To form sample wells, this tool hangs in a gel while it sets between two glass plates 1.0 mm apart, and is then pulled out by hand. The gel is 308 mm wide, between spacers 14.5 mm wide that end level with the plates' tops; its upper edge lies 15 mm below them. At least 90 wells are wanted, and they must suit multichannel pipettes of 9 mm pitch. A lid leaves 15 mm above the plates within 60 mm of the middle, but only 5 mm near the ends. One goes with each cell, so 2,000 are needed a year.

Wells at 3 mm pitch put every third one under a 9 mm pipette, and 102 of them take 306 of the gel's 308 mm. Each tooth is 2 mm wide, which leaves 1 mm of gel between wells. They reach 7 mm into the gel, so a well holds about 2 x 0.95 x 7 = 13 µl.

The comb is routed from gauged polycarbonate sheet, 0.95 mm thick. It slides into the 1 mm gap with little room for gel to creep past the teeth. Routing needs no mould for such fine teeth, and another pitch is only another cutting path.

Shoulders reach 162 mm from the middle and hang on the spacers, 8 mm on each side, so the depth is the same every time. Above the plates the comb is 4 mm high at the ends and rises to 13 mm in the middle: a grip for the fingers that still fits under the lid.

CAD program (FreeCAD, mm):

```python
"""Fine comb. X is measured from its middle, Y up from the lower edge of the glass plates, whose tops are at 120."""

import FreeCAD as App
import Part
from FreeCAD import Vector

GLASS_HIGH = 120
GEL_HIGH = 105
COMBS = {102: 3, 68: 4.5}  # teeth: pitch; every third or second well meets a multichannel pipette's pitch 9
COMB_X, COMB_T, TOOTH_GAP, WELL_DEPTH = 162, 0.95, 1, 7


def comb_outline(teeth):
    """Teeth, shoulders that hang on the spacers, and a grip that stands under the lid's arch."""
    pitch, tip, root = COMBS[teeth], GEL_HIGH - WELL_DEPTH, GEL_HIGH + 1
    edge = (teeth * pitch - TOOTH_GAP) / 2
    gaps = [-edge + n * pitch for n in range(1, teeth)]
    row = [point for x in gaps for point in ((x - TOOTH_GAP, tip), (x - TOOTH_GAP, root), (x, root), (x, tip))]
    side = [(edge, tip), (edge, GLASS_HIGH), (COMB_X, GLASS_HIGH), (COMB_X, GLASS_HIGH + 4), (80, GLASS_HIGH + 4), (60, GLASS_HIGH + 13)]
    return row + side + [(-x, y) for x, y in reversed(side)]


teeth = 102
outline = comb_outline(teeth)
thickness = COMB_T

points = [Vector(x, y, 0) for x, y in outline]
sketch = Part.Face(Part.makePolygon(points + points[:1]))
sheet = sketch.extrude(Vector(0, 0, thickness))

result = sheet
Part.show(result)
```
